A toothed belt turns a floor robot's brush roller through the part described here. Heights are along its axis from the outside of the belt case; the roller lies on the negative side.

- Belt GT2, 4 mm wide, running 3.5 to 7.5 mm high. The motor pulley has 14 teeth, turns at 3,200 rpm and guides the belt's upper edge. The roller needs 1,400 rpm.
- Ball bearing, 8 mm bore, from −4 to 1 mm; its inner ring is 10.6 mm outside.
- Case: floor's inner face at 2.0 mm with a 13.6 mm hole, wall at 11.2 mm radius, cover at 9.1 mm.
- Roller's socket: square, 5.6 mm at its floor at −12 mm, 5.73 mm at its mouth at −4.7 mm. The roller is pulled off and on by the owner.
- Jam torque 0.15 N·m.
- No lubrication, fine dust. Quantity: 400,000 a year.

14 x 3,200 / 1,400 gives 32 teeth. The part joins three jobs in one moulding: pulley, bearing journal and drive square. Acetal suits a dry belt and a socket that is slipped on and off.

The teeth are 4.6 mm wide, from 3.2 to 7.8 mm. One flange below them is enough, since the motor pulley guards the other edge. At 10.8 mm radius it clears the case wall, and it runs 0.3 mm above the floor.

A 10.2 mm shoulder rests on the bearing's inner ring, and the journal, 7.98 mm at its end and slightly thicker above, is pressed in.

The square starts at 5.6 mm and tapers to 5.49 mm, which leaves 0.13 mm of play in the tapered socket. A chamfered tip helps the owner find it. It ends 0.7 mm before the socket's floor, which gives the gate mark on its end some room.

Stepped cores keep the walls near 2 mm, so teeth and journal shrink evenly. Teeth lie in one mould half, the shaft in the other.

The model, in FreeCAD:

```python
"""Roller pulley."""

import math
import FreeCAD as App
import Part
from FreeCAD import Vector

DRAFT = 0.5
BEARING_BORE = 8.0
BEARING_W = 5.0
SQUARE = 5.6
SQUARE_L = 6.2
BELT_PITCH = 2.0
PULLEY_TEETH = (14, 32)
BELT_DEPTH = 9.1
GROOVE_FLANK, GROOVE_OFFSET, GROOVE_ROOT, GROOVE_EDGE = 1.03, 0.4, 0.585, 0.15  # radii of the GT2 tooth, with 0.03 of play
PULLEY_Z, PULLEY_TOP, FLANGE = 3.2, 7.8, 0.9  # each pulley has one flange, on opposite sides of the belt
LEAN = math.tan(math.radians(DRAFT))


def rounded_arc(centre, start, end):
    """The shorter arc about centre from start to end."""
    middle = (start - centre) + (end - centre)
    middle.normalize()
    return Part.Arc(start, centre + middle * (start - centre).Length, end).toShape()


def square(x0, x1, y0, y1, z):
    return Part.makePolygon([Vector(x0, y0, z), Vector(x1, y0, z), Vector(x1, y1, z), Vector(x0, y1, z), Vector(x0, y0, z)])


def block(x0, x1, y0, y1, z0, z1, draft=DRAFT):
    """A block with these sizes at z0 that narrows toward z1."""
    inset = abs(z1 - z0) * math.tan(math.radians(draft))
    return Part.makeLoft([square(x0, x1, y0, y1, z0), square(x0 + inset, x1 - inset, y0 + inset, y1 - inset, z1)], True, True)


def post(x, y, z0, z1, d):
    """A boss or cored hole from z0 to z1, where it is d across."""
    length = abs(z1 - z0)
    return Part.makeCone(d / 2 + length * LEAN, d / 2, length, Vector(x, y, z0), Vector(0, 0, z1 - z0))


def disc(x, y, z0, z1, d):
    return Part.makeCylinder(d / 2, z1 - z0, Vector(x, y, z0))


def pulley_radius(teeth):
    return teeth * BELT_PITCH / 2 / math.pi - 0.25


def belt_groove(radius):
    """The room of a GT2 tooth: two flank arcs and a round root, along x.

    Gives its arcs as (centre, start, end), with the rounded edges at the rim.
    """
    flank = Vector(radius, -GROOVE_OFFSET, 0)
    root = Vector(radius - math.sqrt((GROOVE_FLANK - GROOVE_ROOT) ** 2 - GROOVE_OFFSET ** 2), 0, 0)

    # the edge round touches the rim from inside and the flank from outside
    reach, gap = radius - GROOVE_EDGE, GROOVE_FLANK + GROOVE_EDGE
    angle = math.atan2(flank.y, flank.x) + math.acos((reach ** 2 + flank.Length ** 2 - gap ** 2) / (2 * reach * flank.Length))
    edge = Vector(reach * math.cos(angle), reach * math.sin(angle), 0)

    root_end = flank + (root - flank) * (GROOVE_FLANK / (GROOVE_FLANK - GROOVE_ROOT))
    flank_end = flank + (edge - flank) * (GROOVE_FLANK / gap)
    rim_end = edge * (radius / reach)

    upper = [(flank, root_end, flank_end), (edge, flank_end, rim_end)]
    lower = [tuple(Vector(p.x, -p.y, 0) for p in (c, b, a)) for c, a, b in reversed(upper)]
    return lower + [(root, lower[-1][2], root_end)] + upper


def pulley(teeth, flange_z):
    """A GT2 toothed pulley with one flange."""
    radius = pulley_radius(teeth)
    arcs = belt_groove(radius)
    step = App.Rotation(Vector(0, 0, 1), 360 / teeth)
    arcs.append((Vector(0, 0, 0), arcs[-1][2], step.multVec(arcs[0][1])))  # the rim up to the next groove
    edges = []
    for i in range(teeth):
        turn = App.Rotation(Vector(0, 0, 1), 360 * i / teeth)
        edges += [rounded_arc(*[turn.multVec(p) for p in arc]) for arc in arcs]
    rim = Part.Face(Part.Wire(edges))
    rim.translate(Vector(0, 0, PULLEY_Z))
    toothed = rim.extrude(Vector(0, 0, PULLEY_TOP - PULLEY_Z))
    return toothed.fuse(disc(0, 0, flange_z, flange_z + FLANGE, 2 * (radius + FLANGE)))


half, root = SQUARE / 2, 0.7 - BEARING_W
tip = half - SQUARE_L * LEAN
wheel = pulley(PULLEY_TEETH[1], PULLEY_Z - FLANGE).multiFuse([
    disc(0, 0, 1, PULLEY_Z - FLANGE, 10.2),
    post(0, 0, 1, root, BEARING_BORE - 0.02),
    block(-half, half, -half, half, root, root - SQUARE_L),
    block(-tip, tip, -tip, tip, root - SQUARE_L, root - SQUARE_L - 0.8, draft=35),
]).removeSplitter()
for bore in (post(0, 0, BELT_DEPTH, PULLEY_Z + 1.2, 14.4), post(0, 0, PULLEY_Z + 1.2, -3, 4), post(0, 0, -3, -9, 2.2)):
    wheel = wheel.cut(bore)

result = wheel.removeSplitter()
Part.show(result)
```
